- First chamber of an oil-sealed vane pump, with the inlet valve's housing on it. 600 a year.
- Datum: shaft axis; z = 0 at the rear face, z toward the motor, y up (mm).
- Flat plates close it at z = 0 and 125.
- Steel rotor, 101.92 across, on the axis; two vanes with 18 of stroke. Needed: 0.64 L a turn, and a 0.04 gap at the top. Suction is at x > 0.
- Inlet port from above at x = 38, z = 94.2: spigot 51.9, ending at y = 109.
- Below it, the valve's 17.96 piston, pushed down by oil and returned by a spring. Its guide closes the cylinder at y = 91, on two M3 screws 25 apart along x.
- Gas leaves the rear face at x = −24, y = 57. At high pressure it also leaves upward, through two flaps centred at z = 30 and 80, under 11 of oil.
- Oil gallery (3 bar) at x = 0, y = 76 and ballast air at x = −51, y = 50 pass from end to end.
- Runs at about 75 °C.

Leakage past the rotor decides the vacuum, so the body must grow with a steel rotor. Grey iron does, and it hones well. It is sand-cast, with bore and end faces finished to size.

Rotor plus stroke gives a 120 mm bore, centred 9 mm below the shaft. The crescent under the shaft is 2,645 mm², less 66 for the vanes; twice a turn over 125 mm, that is 0.64 L.

A core forms the intake from the valve chamber to the bore. A 16 mm rib crosses it, which carries the valve's 18 mm cylinder and supports the passing vanes. The intake starts 21 mm to the side of the shaft, clear of the sealing line. The mould parts through the valve tower's axis, so the round tower draws from both halves.

Four 12 mm outlet holes rise to the flaps, in a well 11 mm deep that holds their oil. A drilling from the rear crosses all four and leads the gas on.

Three M8 screws hold the front plate. One at x = 54, y = 36 would break into the intake, 7 mm behind that face.

Dowel holes finished beforehand would not hold the 0.04 mm gap. Each plate is therefore clamped on with foil between rotor and bore, and only then are the dowel holes reamed through both pieces and pinned.

The model, in CadQuery:

```python
"""First stator."""

import math
import cadquery as cq

DRAFT = 1  # castings fall away from their parting
PITCH = {3: 0.5, 4: 0.7, 5: 0.8, 6: 1, 8: 1.25}
GASKET_T = 0.8  # gasket of the oil case around the pump; it sets the case and its inlet port back
LEAD_IN, LEAD_SLOPE = 1, math.tan(math.radians(30))  # at the mouths of the valve chamber and its cylinder
TOP = 143
HALF_W = 108
INLET = (-58, 38)
BALLAST = (24, -51)
BORE_D, ROTOR_D = 120, 102  # 0.644 L a turn
BORE_AT = (0, (ROTOR_D - BORE_D) / 2)
FRONT_T = 28
STAGE1 = 125
STAGE1_X = -FRONT_T - STAGE1
BODY_R, BODY_TOP = 69, 88
BODY = [(-65, -65, 11), (0, -65), (0, -74), (50, -74, 11), (65, -59, 11), (65, 46, 8), (14, BODY_TOP + 3, 8), (-65, BODY_TOP + 3, 3)]
BOLTS = [(-54, -54), (54, -54), (54, 36), (-54, 36)]
FRONT_BOLTS = [*BOLTS[:2], (-13, 60)]
BOLT_TAP = 23
DOWELS = [(-38, 47), (38, -65)]
DOWEL_DEPTH = 10
DOWEL_TIGHT = 5.99
GALLERY = (0, 76)
AIRWAY = (BALLAST[1], 50)
WAY_D = 6
PLUG_D = 8
PLUG_PITCH = 1
PLUG_TAP = 11
TRANSFER = (-24, 57)
GAS_D = 12
TRANSFER_L = 97
SCOOP_D, SCOOP_W, SCOOP_DEPTH, SCOOP_TURN = 50, 6, 2, 119  # grooves in the bore that lead the gas into the outlet ports
WELL, WELL_FLOOR, WEIR = (-58, -12), 70, 81
FLAPS1 = (30, 80)
FINGERS = (-9, 9)
FLAP_ROOT = -40
FLAP_SCREW = -10
TOWER_AT = (INLET[1], INLET[0] - GASKET_T - STAGE1_X)
TOWER_D, TOWER_TOP, CHAMBER_D, CHAMBER_FLOOR = 62, 120, 52, 91
TOWER_SIDE = TOWER_AT[0] + TOWER_D / 2
DUCT_D, DUCT_FLOOR, DUCT_SHELF, BOSS_D, RIB_W = 50, 10, 70, 28, 16
INTAKE, INTAKE_Z = [(21, 30), (21, 72, 5), (58, 42, 5), (58, 0)], (33, 118)  # the cored pocket in the bore
CYLINDER_D, CYLINDER_FLOOR, VENT_D = 18, 49, 5
PILOT, VENT = (GALLERY[1], TOWER_AT[1]), (CYLINDER_FLOOR + 3, TOWER_AT[1])  # oil over the piston; the case's air under it
GUIDE_PCD = 25
GUIDE_TAP = 6
INWARD = {"-Z": ("XY", 1), "+Z": ("XY", -1), "+Y": ("XZ", 1), "+X": ("YZ", -1)}  # sketch plane and way into each face


def circle_of(pcd, count, start, at=(0, 0)):
    turns = [math.radians(start + 360 * k / count) for k in range(count)]
    return [(at[0] + pcd / 2 * math.cos(a), at[1] + pcd / 2 * math.sin(a)) for a in turns]


SCOOP_AT = circle_of(BORE_D + 2 * SCOOP_DEPTH - SCOOP_D, 1, SCOOP_TURN, BORE_AT)[0]
GUIDE_SCREWS = circle_of(GUIDE_PCD, 2, 0, TOWER_AT)


def holes(side, level, points, d, depth):
    """Holes from the face that looks toward side; points give the other two coordinates."""
    plane, way = INWARD[side]
    origin = tuple(level if axis == side[1] else 0 for axis in "XYZ")
    return cq.Workplane(plane, origin=origin).pushPoints(points).circle(d / 2).extrude(way * depth)


def tapped(side, level, points, d, depth):
    core = holes(side, level, points, d - PITCH[d], depth + 2 * PITCH[d])
    return holes(side, level, points, d, depth).union(core)


def plugged(side, level, points, depth):
    way = holes(side, level, points, PLUG_D - PLUG_PITCH, depth)
    return holes(side, level, points, PLUG_D, PLUG_TAP).union(way)


def lead_in(level, d):
    """The chamfer at the mouth of a bore down the tower."""
    mouth = cq.Vector(TOWER_AT[0], level, TOWER_AT[1])
    cone = cq.Solid.makeCone(d / 2 + LEAD_IN * LEAD_SLOPE, d / 2, LEAD_IN, mouth, cq.Vector(0, -1, 0))
    return cq.Workplane(obj=cone)


def outline(corners):
    """A polygon of (u, v) corners; a third number rounds that corner."""
    shape = cq.Sketch().polygon([c[:2] for c in [*corners, corners[0]]])
    for u, v, radius in (c for c in corners if len(c) == 3):
        shape = shape.reset().vertices(cq.selectors.NearestToPointSelector((u, v, 0))).fillet(radius)
    return shape.reset()


def across_tower(level):
    return cq.Workplane("XZ", origin=(TOWER_AT[0], level, TOWER_AT[1]))


def fingers(x, flaps):
    return [(x, z + side) for z in flaps for side in FINGERS]


def body_casting(z0, z1, parting):
    """The outside of a stator or plate, drafted both ways from its parting."""
    section = (
        outline(BODY)
        .push([BORE_AT])
        .circle(BODY_R)
        .reset()
        .clean()
        .vertices()
        .filter(lambda v: abs(math.dist((v.X, v.Y), BORE_AT) - BODY_R) < 0.01 and abs(v.X) < BODY_R - 1)
        .fillet(6)
        .reset()
    )
    upper = cq.Workplane("XY").placeSketch(section).extrude(z1 - parting, taper=DRAFT)
    lower = cq.Workplane("XY").placeSketch(section).extrude(parting - z0, taper=DRAFT).mirror("XY")
    return upper.union(lower).translate((0, 0, parting))


def first_stator_casting():
    tower = across_tower(0).circle(TOWER_D / 2).extrude(-TOWER_TOP)
    return body_casting(0, STAGE1, TOWER_AT[1]).union(tower)


def intake_core():
    """The duct from the valve chamber into the bore, on both sides of a rib that carries the valve's cylinder and bears the vanes."""
    duct = across_tower(DUCT_FLOOR).circle(DUCT_D / 2).extrude(-(CHAMBER_FLOOR + 1 - DUCT_FLOOR))
    throat = across_tower(DUCT_FLOOR).circle(CHAMBER_D / 2 - 3).extrude(-(TOWER_TOP + 30 - DUCT_FLOOR))
    shelf = (  # keeps off the sealing line
        cq.Workplane("XY")
        .box(DUCT_D, DUCT_SHELF, STAGE1, centered=False)
        .translate((INTAKE[0][0] - DUCT_D, 0, 0))
    )
    pocket = (
        cq.Workplane("XY", origin=(0, 0, INTAKE_Z[0]))
        .placeSketch(outline(INTAKE))
        .extrude(INTAKE_Z[1] - INTAKE_Z[0])
    )
    boss = across_tower(0).circle(BOSS_D / 2).extrude(-CHAMBER_FLOOR)
    rib = across_tower(0).rect(TOWER_D, RIB_W).extrude(-CHAMBER_FLOOR)
    return duct.union(throat).cut(shelf).union(pocket).cut(boss.union(rib))


stator = first_stator_casting().cut(intake_core())

# the tower is faced off flush with the end of the body
stator = stator.cut(
    cq.Workplane("XY", origin=(0, 0, STAGE1)).box(2 * HALF_W, 2 * TOP, TOWER_D, centered=(True, True, False))
)

# seat of the baffle, a sheet that lies over the flaps' well
stator = stator.cut(
    cq.Workplane("XY").box(HALF_W, 10, STAGE1, centered=False).translate((-HALF_W, BODY_TOP, 0))
)

# bore and well
well = [(WELL[0], WELL_FLOOR), (WELL[1], WELL_FLOOR), (WELL[1], TOP), (-HALF_W, TOP), (-HALF_W, WEIR), (WELL[0], WEIR)]
stator = (
    stator.cut(holes("-Z", 0, [BORE_AT], BORE_D, STAGE1))
    .cut(cq.Workplane("XY").polyline(well).close().extrude(STAGE1))
    .cut(holes("+Y", WELL_FLOOR, fingers(TRANSFER[0], FLAPS1), GAS_D, 30))
)
for _, z in fingers(0, FLAPS1):
    stator = stator.cut(holes("-Z", z - SCOOP_W / 2, [SCOOP_AT], SCOOP_D, SCOOP_W))
stator = stator.cut(tapped("+Y", WELL_FLOOR, fingers(FLAP_ROOT + FLAP_SCREW, FLAPS1), 4, 9))

# ways, bolts and dowels
stator = (
    stator.cut(holes("-Z", 0, [TRANSFER], GAS_D, TRANSFER_L))
    .cut(holes("-Z", 0, [GALLERY, AIRWAY], WAY_D, STAGE1))
    .cut(tapped("-Z", 0, BOLTS, 8, BOLT_TAP))
    .cut(tapped("+Z", STAGE1, FRONT_BOLTS, 8, BOLT_TAP))
    .cut(holes("-Z", 0, DOWELS, DOWEL_TIGHT, DOWEL_DEPTH))
    .cut(holes("+Z", STAGE1, DOWELS, DOWEL_TIGHT, DOWEL_DEPTH))
)

# intake valve
for d, top, floor in [(CHAMBER_D, TOWER_TOP, CHAMBER_FLOOR), (CYLINDER_D, CHAMBER_FLOOR, CYLINDER_FLOOR)]:
    stator = stator.cut(holes("+Y", top, [TOWER_AT], d, top - floor)).cut(lead_in(top, d))
stator = (
    stator.cut(tapped("+Y", CHAMBER_FLOOR, GUIDE_SCREWS, 3, GUIDE_TAP))
    .cut(plugged("+X", TOWER_SIDE, [PILOT], TOWER_SIDE))
    .cut(holes("+X", TOWER_SIDE, [VENT], VENT_D, TOWER_D / 2))
)

result = stator
```
